On our tilt-rotor drone one servo tilts all four rotors, through two push rods. You are designing the arm on its shaft, which drives both; 1,000 a year.

The shaft is the datum, seen in the level position. It has a 25-tooth spline, 5.9 mm over the tips and 5.4 mm at the roots, standing 3.7 mm above a shoulder. An M2.5 screw with an 8 mm washer goes into its end. The rods' ball joints sit at 14.5 mm radius, one 3° forward of upright and one 24° back. Their faces lie 4 mm from the shoulder, and their M2 screws reach 3.2 mm further.

The arm swings from −15° to +45° at up to 430° a second. Stall torque is 0.38 N m, and one rod may have to take all of it.

Play here would show in every rotor, so the horn is metal: 6061, milled in outline with its holes and then broached for the spline with 0.02 mm of play all round. At this volume a moulded horn would also have to pay for a tool.

It is 4 mm thick, which fills the space between shoulder and balls. As the spline is only 3.7 mm long, the washer lands on the horn and not on the shaft. The balls' screws find M2 threads right through, and at 3.2 mm they do not come out behind.

The joints are only 27° apart, so two separate arms would nearly touch. I join them in one fan, from a 10 mm hub to two bosses of 2.8 mm radius. Stall puts 0.38 / 0.0145 = 26 N on a joint, square to its arm. Even a neck as narrow as one boss, 5.6 mm, would see only 12 MPa of bending from this at the hub's edge.

The model, in OpenSCAD:

```openscad
// Servo horn.

$fn = 96;

CRANK_R = 14.5;
CRANK_ANGLES = [3, -24];  // front and rear, forward of upright
CRANK_T = 4;
CRANK_TIP_R = 2.8;
HORN_HUB_D = 10;
// the 25-tooth servo spline
SPLINE_TEETH = 25;
SPLINE_D = 5.9;
SPLINE_ROOT = 5.4;
SPLINE_PLAY = 0.02;

// The point at that radius from the origin, so many degrees forward of upright.
function lean(radius, angle) = radius * [sin(angle), cos(angle)];

function spline_points(play = 0) = [
    for (k = [0 : 2 * SPLINE_TEETH - 1])
        lean((k % 2 == 1 ? SPLINE_ROOT : SPLINE_D) / 2 + play, -180 * k / SPLINE_TEETH)
];

HORN_PINS = [for (a = CRANK_ANGLES) lean(CRANK_R, a)];

// A fan from the hub to the two ball bosses.
module horn_profile() {
    hull() {
        circle(d = HORN_HUB_D);
        for (pin = HORN_PINS)
            translate(pin) circle(CRANK_TIP_R);
    }
}

module horn() {
    linear_extrude(CRANK_T)
        difference() {
            horn_profile();
            polygon(spline_points(SPLINE_PLAY));
            for (pin = HORN_PINS)
                translate(pin) circle(1);  // M2, for the balls
        }
}

horn();
```
